A robotic mower of 13.9 kg runs into trees and walls at 0.64 m/s, 2.8 J a time. This part protects the front of its rigid plastic skirt. Datum: ground under the rear axle's middle; x left, y rearward, z up, in mm.

- It follows the skirt's outer surface round the front, from the hem at z 62 to 64 up to the ridge, and back to about y −375 on both sides.
- Holes in the skirt, 7.2 diameter, run parallel to y at z 86: x ±40, ±135 and ±205. The wall is 3 thick, and lies up to about 40° oblique to them.
- One slot in each flank, 5 high, from y −434.3 to −401.7 at z 86.
- It must not peel off when the mower backs out of a hedge, or mark what it hits.
- Sun and rain; 60,000 a year.

A soft skin spreads the blow and leaves no scratches, so I mould a 4 mm band of TPE to the skirt's own surface. Its upper edge follows the steps of the ridge.

Six barbed studs hold the front. They are 7 mm thick, and their barbs spread to 8.6 mm behind holes of 7.2. All six point straight back although the band curves, so it is pushed on in one movement, and the mould opens along the same line while the soft barbs strip out. The studs' lengths differ, because the wall is cut more obliquely toward the sides.

Studs alone would let the ends peel in a hedge. Each end therefore has a hook 3.6 mm thick. Its finger slides behind the skirt, and its heel then snaps into the slot with 0.3 mm of play. A shallow panel, 1 mm deep, is sunk into each raised side.

CAD program (CadQuery, mm):

```python
"""Bumper."""

import math
import cadquery as cq

DRAFT = 1
SLIGHT = 0.6
SKIN_FOOT = 40
SKIN = [
    [(0, -564), (0, -559, 80), (0, -555, 108), (0, -550, 114), (0, -545, 120), (0, -533, 167), (0, -470, 208), (0, -410, 234), (0, -393, 218)],
    [(56, -561), (55, -556, 80), (55, -552, 108), (55, -547, 114), (54, -542, 120), (53, -532, 167), (52, -468, 208), (46, -406, 235), (40, -390, 219)],
    [(110, -551), (108, -547, 80), (107, -544, 109), (106, -539, 115), (105, -535, 121), (102, -526, 168), (92, -455, 215), (67, -392, 240), (56, -380, 223)],
    [(130, -545), (128, -541, 85), (126, -537, 128), (125, -532, 133), (124, -528, 139), (122, -521, 168), (108, -445, 219), (76, -376, 245), (63, -367, 227)],
    [(188, -518), (186, -515, 90), (183, -511, 134), (181, -507, 139), (179, -503, 144), (175, -498, 168), (140, -425, 222), (83, -356, 251), (69, -350, 232)],
    [(236, -480), (234, -478, 90), (231, -476, 137), (228, -473, 142), (225, -470, 147), (221, -467, 168), (165, -400, 224), (89, -335, 256), (74, -331, 237)],
    [(249, -458), (247, -456, 85), (245, -455, 115), (241, -453, 119), (237, -451, 124), (232, -447, 172), (175, -380, 229), (93, -318, 260), (78, -315, 241)],
    [(263, -392), (261, -392, 80), (259, -391, 110), (253, -390, 113), (247, -389, 116), (241, -388, 187), (182, -345, 237), (98, -293, 266), (83, -291, 246)],
    [(271, -320), (269, -320, 80), (267, -320, 110), (257, -318, 113), (247, -316, 116), (239, -323, 207), (178, -300, 248), (103, -263, 272), (88, -262, 252)],
    [(276, -215), (274, -223, 80), (272, -231, 111), (248, -235, 114), (224, -238, 117), (188, -247, 253), (152, -238, 270), (110, -220, 279), (95, -219, 259)],
    [(280, -95), (276, -92, 200), (264, -90, 284), (200, -86, 302), (175, -120, 268), (164, -122, 279), (140, -120, 286), (117, -116, 290), (102, -116, 270)],
    [(281, -10), (277, -10, 210), (263, -8, 287), (197, -10, 313), (166, -20, 283), (153, -22, 289), (133, -24, 292), (111, -26, 293), (97, -28, 273)],
    [(280, 85), (276, 80, 205), (259, 74, 284), (194, 62, 315), (162, 68, 283), (146, 60, 289), (122, 42, 294), (98, 14, 295), (86, 8, 275)],
    [(279, 128), (275, 121, 170), (272, 117, 214), (208, 128, 228), (165, 118, 252), (135, 98, 283), (108, 70, 294), (80, 42, 297), (71, 30, 277)],
    [(170, 152), (168, 147, 160), (165, 144, 205), (140, 141, 226), (115, 131, 253), (85, 111, 285), (66, 83, 296), (48, 54, 298), (43, 40, 278)],
    [(0, 159), (0, 154, 160), (0, 151, 203), (0, 146, 226), (0, 137, 253), (0, 116, 286), (0, 88, 297), (0, 58, 299), (0, 43, 279)],
]
CORNERS = {2: (2, 3, 4), 3: (2, 3, 4), 5: (2, 3, 4), 6: (2, 3, 4), 8: (5,), 9: (2, 3, 4, 5), 10: (2, 3, 4), 12: (2, 3, 4), 13: (0, 1, 2, 3)}  # station: the lines that turn a corner there
CORNER_BLEND = 34
BLENDS = {2: 9, 3: 16, 4: 20, 5: 14, 7: 7, 8: 5}  # line: how far its blend reaches
HEM = [(-600, 64), (-345, 62)]
BUMPER_THICK, BUMPER_ROWS = 4, 20
BUMPER_END = [(-410, 118), (-374, 60)]
BUMPER_PANEL, BUMPER_PANEL_DEPTH = [(112, 94, 3), (134, 120, 5), (224, 127, 5), (236, 94, 3)], 1  # sunk into each raised end: x, z, corner radius
STUDS, STUD_Z, STUD_D = [(40, -555), (135, -538), (205, -502)], 86, 7  # x and the skirt's y
STUD_GRIP = [(1.5, 4.2), (1, 5.6), (2, 7)]  # each stud: its root in the bumper, and its length to the barb
END_HOOK = [(251.5, -434), (255, -434), (261, -402), (255.5, -402, 0.5), (255.3, -392, 1.5), (252, -392, 1)]  # at each end of the bumper: its finger slides behind the skirt, and its heel snaps into the slot
END_HOOK_THICK = 3.6

XZ = cq.Location(cq.Plane.named("XZ"))


def slope(degrees):
    return math.tan(math.radians(degrees))


def box(x0, x1, y0, y1, r=0):
    return [(x0, y0, r), (x1, y0, r), (x1, y1, r), (x0, y1, r)]


def outline(points, grow=0.0, z=0.0):
    """A closed outline through (x, y, corner radius), grown outward."""
    spots = [cq.Vector(p[0], p[1], z) for p in points]
    sense = math.copysign(1, sum(a.cross(b).z for a, b in zip(spots, spots[1:] + spots[:1])))
    corners = []
    for before, here, after, point in zip(spots[-1:] + spots, spots, spots[1:] + spots[:1], points):
        a, b = (here - before).normalized(), (after - here).normalized()
        turn = math.atan2(a.cross(b).z, a.dot(b))
        right = cq.Vector(a.y + b.y, -a.x - b.x, 0).normalized()
        here = here + right * (sense * grow / math.cos(turn / 2))
        r = max(point[2] + grow * math.copysign(1, turn * sense), 0.4) if point[2:] and point[2] else 0
        back = r * math.tan(abs(turn) / 2)
        corners.append((here - a * back, here - right * math.copysign(r / math.cos(turn / 2) - r, turn), here + b * back, r))
    edges = []
    for (start, mid, end, r), following in zip(corners, corners[1:] + corners[:1]):
        if r:
            edges.append(cq.Edge.makeThreePointArc(start, mid, end))
        edges.append(cq.Edge.makeLine(end, following[0]))
    return cq.Wire.assembleEdges(edges)


def prism(points, z0, z1, draft=DRAFT, grow=0.0):
    """It has the outline at z0 and narrows toward z1; with a negative draft it widens."""
    return cq.Solid.makeLoft([outline(points, grow, z0), outline(points, grow - abs(z1 - z0) * slope(draft), z1)], True)


def flip(p):
    return cq.Vector(-p.x, p.y, p.z)


def eased(points, blends, sharp):
    """Control points for one line: it runs smoothly through the points, and turns the sharp ones within their blend."""
    legs = [b - a for a, b in zip(points, points[1:])]
    way = lambda k: (legs[k - 1].normalized() * legs[k].Length ** 0.5 + legs[k].normalized() * legs[k - 1].Length ** 0.5).normalized()
    out = [points[0]]
    for k, leg in enumerate(legs):
        a, b = (leg if j in sharp or j in (0, len(legs)) else way(j) * leg.Length for j in (k, k + 1))
        spots = [min(blends[k] / leg.Length, 1 / 3)] if k in blends else []
        spots += [1 - min(blends[k + 1] / leg.Length, 1 / 3)] if k + 1 in blends else []
        out += [points[k] + leg * (t * t * (3 - 2 * t)) + a * (t * (1 - t) ** 2) - b * (t * t * (1 - t)) for t in spots] + [points[k + 1]]
    return out


def net(wall=0.0):
    """The control net of the skin's left half, or of the face that lies wall under it."""
    if wall:
        p, out = net(), []
        for i in range(1, len(p) - 1):
            row = []
            for j, here in enumerate(p[i]):
                near = p[i][max(j - 1, 0):j + 2]
                normals = [a.cross(c - b).normalized() for a in (here - p[i - 1][j], p[i + 1][j] - here) for b, c in zip(near, near[1:])]
                mean = sum(normals, cq.Vector()).normalized()
                row.append(here - mean * (wall * len(normals) / sum(mean.dot(n) for n in normals)))
            out.append([cq.Vector(row[0].x, row[0].y, SKIN_FOOT - wall), *row[1:-1], p[i][-1] - cq.Vector(0, 0, wall)])
        return [[flip(v) for v in out[0]], *out, [flip(v) for v in out[-1]]]
    floor = lambda x, y, z: cq.Vector(0.5 * x, 0.85 * y - 25, 263 + 0.11 * y)  # closes the top of the mower's skin; the bumper uses only the net's lowest lines
    rows = [[cq.Vector(*r[0], SKIN_FOOT), *(cq.Vector(*p) for p in r[1:]), floor(*r[-1])] for r in SKIN]
    lines = []
    for j in range(len(rows[0])):
        line = [flip(rows[1][j]), *(r[j] for r in rows), flip(rows[-2][j])]
        line = eased(line, {k + 1: CORNER_BLEND for k in CORNERS}, [k + 1 for k in CORNERS if j in CORNERS[k]])[2:-2]
        lines.append([flip(line[0]), *line, flip(line[-1])])
    return [eased(list(row), BLENDS, BLENDS) for row in zip(*lines)]


def spans(points, ends):
    """Quadratic arcs along a control polygon; with ends, they run out to its first and last point."""
    mids = [(a + b) * 0.5 for a, b in zip(points, points[1:])]
    if ends:
        mids[0], mids[-1] = points[0], points[-1]
    return list(zip(mids, points[1:], mids[1:]))


def on_arc(arc, t):
    """The point at t on a quadratic arc."""
    a, b, c = arc
    return a * (1 - t) ** 2 + b * (2 * t * (1 - t)) + c * t ** 2


def smooth_face(patch):
    """The face of three control arcs, held by its four borders and a grid of points within."""
    start, end = [arc[0] for arc in patch], [arc[-1] for arc in patch]
    borders = [list(patch[0]), end, list(patch[-1])[::-1], start[::-1]]
    steps = (0.2, 0.4, 0.6, 0.8)
    inside = [on_arc([on_arc(arc, u) for arc in patch], v) for u in steps for v in steps]
    return cq.Face.makeNSidedSurface([cq.Edge.makeBezier(border) for border in borders], inside)


def patches(poles):
    """The smooth faces of a control net, and the arcs of its four borders: foot, top, front and back."""
    rows = [spans(row, True) for row in poles]
    grid = [list(zip(*(spans([r[j][k] for r in rows], False) for k in range(3)))) for j in range(len(rows[0]))]
    faces = [smooth_face(patch) for strip in grid for patch in strip]
    return faces, [[p[k] for p in grid[k]] for k in (0, -1)] + [[[arc[k] for arc in strip[k]] for strip in grid] for k in (0, -1)]


def bumper_band(inner, outer, top=0.6):
    """The left half of a band round the skirt's front, which follows the steps of its ridge."""
    sides = [patches([[cq.Vector(r[0].x, r[0].y, SKIN_FOOT), r[1], r[2], r[2] + (r[3] - r[2]) * (top - 0.07 * offset)] for r in net(-offset)[:BUMPER_ROWS]]) for offset in (inner, outer)]
    edges = [
        cq.Face.makeRuledSurface(cq.Edge.makeBezier(list(a)), cq.Edge.makeBezier(list(b)))
        for one, other in zip(sides[0][1], sides[1][1])
        for a, b in zip(one, other)
    ]
    return cq.Solid.makeSolid(cq.Shell.makeShell(sides[0][0] + sides[1][0] + edges))


(y0, z0), (y1, z1) = BUMPER_END
r = STUD_D / 2

under_hem = cq.Workplane("YZ").polyline(HEM + [(HEM[-1][0], 0), (HEM[0][0], 0)]).close().extrude(400, both=True)
behind_end = cq.Workplane("YZ", origin=(-10, 0, 0)).polyline([(y0, z0), (y1, z1), (y1, 0), (0, 0), (0, z0)]).close().extrude(310)
panel = cq.Workplane(obj=bumper_band(BUMPER_THICK - BUMPER_PANEL_DEPTH, BUMPER_THICK + 1)).intersect(
    cq.Workplane(obj=prism(BUMPER_PANEL, 450, 570, -DRAFT).moved(XZ))
)
half = cq.Workplane(obj=bumper_band(0.05, BUMPER_THICK)).cut(under_hem).cut(behind_end).cut(panel)

for (x, y), (root, grip) in zip(STUDS, STUD_GRIP):  # barbed studs
    stud = (
        cq.Workplane("XY", origin=(x, y, STUD_Z))
        .polyline([(0, -root), (r, -root), (r, grip), (r + 0.8, grip), (r - 1, grip + 5), (0, grip + 5)])
        .close()
        .revolve(360, (0, 0, 0), (0, 1, 0))
    )
    half = half.union(stud)

taper = prism(box(0, 300, STUD_Z - END_HOOK_THICK / 2, STUD_Z + END_HOOK_THICK / 2), 1 - END_HOOK[0][1], -1 - END_HOOK[-1][1], SLIGHT).moved(XZ)
hook = cq.Workplane(obj=prism(END_HOOK, STUD_Z - END_HOOK_THICK, STUD_Z + END_HOOK_THICK, 0)).intersect(cq.Workplane(obj=taper))
half = half.union(hook)

result = half.union(half.mirror("YZ"), glue=True)
```
